The upper body of an animatronic figure tilts about a crosswise hip axis, driven by a rod that pushes against a fixed point on the pelvis. This part is that fixed point. Taking the hip axis as datum, the pelvis is an 80 mm square steel tube of 5 mm wall, its corners rounded to 10 mm, running crosswise, centred under the axis, with its underside 141 mm below it. The rod end's centre must sit 79 mm ahead of the axis and 372 mm below. The rod end has a 16 mm bore and is 21 mm wide; a 24 mm spacer keeps it off the part's left face. The rod brings up to 3.4 kN, roughly fore and aft, always in the same sense but swinging through about 30° as the body moves. Twenty are needed a year, for use under a skin outdoors.

The job is a short cantilever, 230 mm from the pelvis to the pin. A flat plate does it: 20 mm S355, plasma-cut, tapped, welded to the tube's underside and painted with the pelvis.

The top edge is 80 mm long, the full width of the tube, because the bending is greatest there. 3.4 kN x 0.23 m = 780 N m on a section of 80 x 20 mm gives 37 MPa in the plate. The weld is the weaker spot: between the tube's rounded corners only 60 mm of that edge lies on flat steel, and on 60 x 20 mm even a weld through the full thickness sees 65 MPa. From there both edges run straight to a 26 mm radius round the pin, which leaves 18 mm of steel round the hole.

The thickness answers two other needs. The rod works about 45 mm to the side of the plate's middle and twists it with 150 N m, which 20 mm takes at under 30 MPa. It also gives the M16 pin screw 20 mm of thread, so no nut is needed behind the arm.

The model, in OpenSCAD:

```openscad
// Drop arm. Hangs from the pelvis; the body's rod pushes against its end.
// Drawn lying flat, as seen from the right: the origin is on the hip axis, x points ahead and y up; the left face lies on z = 0.

$fn = 96;

HIP_Z = 1900;  // body pitch axis above the floor
REARED = 24;  // slope of the trunk as it stands
THICK = 12;  // plate that takes M10 and M12 threads

PELVIS_Z = HIP_Z - 49.2 - THICK - 40;
PELVIS_TUBE = [80, 80, 5];
SEAT_PLATE = 20;
MASSIVE_PIN = 16;
HIP_DRIVE_LEVER = 380;
HIP_DRIVE_ANGLE = 102;

eps = 0.01;

x = HIP_DRIVE_LEVER * cos(REARED - HIP_DRIVE_ANGLE);
z = HIP_DRIVE_LEVER * sin(REARED - HIP_DRIVE_ANGLE);
top = PELVIS_Z - PELVIS_TUBE[1] / 2 - HIP_Z;

module outline() {
    hull() {
        polygon([[-PELVIS_TUBE[0] / 2, top], [x, z], [PELVIS_TUBE[0] / 2, top]]);
        translate([x, z]) circle(r = 26);
    }
}

difference() {
    linear_extrude(height = SEAT_PLATE) outline();
    translate([x, z, -eps]) cylinder(d = MASSIVE_PIN, h = SEAT_PLATE + 2 * eps);
}
```
